- Pivot for a drone's folding arm, and for the lever that latches it.
- Datum: midway between the fork's two cheeks. The cheeks run from 16 to 24 mm on each side, with 8 mm bores and, outside, recesses 12.5 mm across and 3 mm deep.
- Two plain bushes with 8 mm bores turn on it, centred 11.6 mm each side of the datum.
- Worst load: 2.4 kN on one bush, and 1.7 kN the opposite way on the other.
- It must pull the cheeks together without play, and come out for service with one hexagon key.
- Nothing may stand out more than 1 mm beyond the cheeks.
- Opened and closed several times a day, in pesticide mist and dust.
- 2,400 a year.

The pin runs in plain bushes in wet dust, so it needs a hard, smooth, stainless surface: 420 steel, turned, tapped and notched soft, hardened to about 33 HRC, then ground to 7.96 mm.

A 12 mm head, 2.5 mm high, hides in one recess. An M5 button-head screw with a washer closes the other end and stands 0.75 mm proud. Between the recesses' floors there are 42 mm, and the shank is 41.9 mm long, so the screw pulls on the cheeks before the washer meets the pin.

With a smooth round head, the pin couldn't be relied on to come out with one key. Its screw is set in medium thread locker, and nothing would hold the head, so once the tension is gone the pin could turn with the screw. So the head has a notch in its rim, 1.8 mm wide and 1.6 mm deep, which drops over a solid 1.5 mm dowel pin of stainless steel; a spring pin would swell above its hole and jam in the notch.

The notch does nothing without that dowel, which is asked of the fork's designer: 1.5 x 6 mm, pressed into the floor of the head's recess, 5.4 mm from the axis and standing 2 mm out. It should be a hardened one, as 2 N m from the locked thread would press on it with 370 N. The fork is fitted either way up, so both recesses of each pin need the hole, but only the head's gets a dowel: on the other side it would lift the screw's 10 mm washer.

The cheek beside the larger load carries about 1.6 kN, 6.9 mm from the bush's middle, which bends the pin by 11 N m. The M5 thread is 11 mm deep and reaches under one bush, so the section there is hollow. It still sees only about 270 MPa, well under the hardened steel's yield.

A 7.6 mm neck under the head gives the grinding wheel room to run out.

The part in build123d (millimetres):

```python
"""Hinge pin, head up. Its origin lies under the head, 21 mm above the datum midway between the cheeks."""

import math
from build123d import *

HINGE_H = 48
PIN_D = 8
PIN_HEAD = 12
PIN_HEAD_H = 2.5
PIN_SINK = 3
CUT = Mode.SUBTRACT
Z = Vector(0, 0, 1)


def tan(angle):
    return math.tan(math.radians(angle))


def at(point, up=Z, ahead=None):
    """A place whose z axis points along up."""
    return Location(Plane(point, x_dir=ahead, z_dir=up))


def shape(points, radius=0):
    """A flat outline through points, with rounded corners."""
    turning = sum(a[0] * b[1] - b[0] * a[1] for a, b in zip(points, [*points[1:], points[0]]))
    with BuildSketch() as outline:
        Polygon(*(points if turning > 0 else points[::-1]), align=None)
        if radius:
            fillet(outline.vertices(), radius)
    return outline.sketch


def turned(profile):
    """A solid of revolution about z from (radius, z) points."""
    with BuildPart() as body:
        with BuildSketch(Plane.XZ):
            add(shape(profile))
        revolve(axis=Axis.Z)
    return body.part


def tapped(d, pitch, depth):
    """A blind tapped hole down from z = 0, with its tap drill three pitches deeper."""
    core = round(d - pitch, 1) / 2
    return turned([(0, 0), (d / 2, 0), (d / 2, -depth), (core, -depth), (core, -depth - 3 * pitch), (0, -depth - 3 * pitch - core * tan(31))])


PIN_L = HINGE_H - 2 * PIN_SINK - 0.1  # its screw draws it tight between the cheeks
PIN_FIT, PIN_TAP, PIN_NECK, PIN_NECK_L = PIN_D - 0.04, 11, 7.6, 1.1
NOTCH_W, NOTCH_DEPTH = 1.8, 1.6  # in the head's rim: a 1.5 dowel in the recess keeps the pin from turning with its screw

r = PIN_FIT / 2
with BuildPart() as pin:
    add(turned([(0, PIN_HEAD_H), (PIN_HEAD / 2 - 0.5, PIN_HEAD_H), (PIN_HEAD / 2, PIN_HEAD_H - 0.5), (PIN_HEAD / 2, 0), (PIN_NECK / 2, 0), (PIN_NECK / 2, -PIN_NECK_L),
                (r, -PIN_NECK_L), (r, 0.5 - PIN_L), (r - 0.5, -PIN_L), (0, -PIN_L)]))
    with Locations(at((0, 0, -PIN_L), -Z)):
        add(tapped(5, 0.8, PIN_TAP), mode=CUT)
    with Locations((PIN_HEAD / 2 - NOTCH_DEPTH, 0, 0)):
        Box(PIN_HEAD, NOTCH_W, 4 * PIN_HEAD_H, align=(Align.MIN, Align.CENTER, Align.CENTER), mode=CUT)

result = pin.part
```
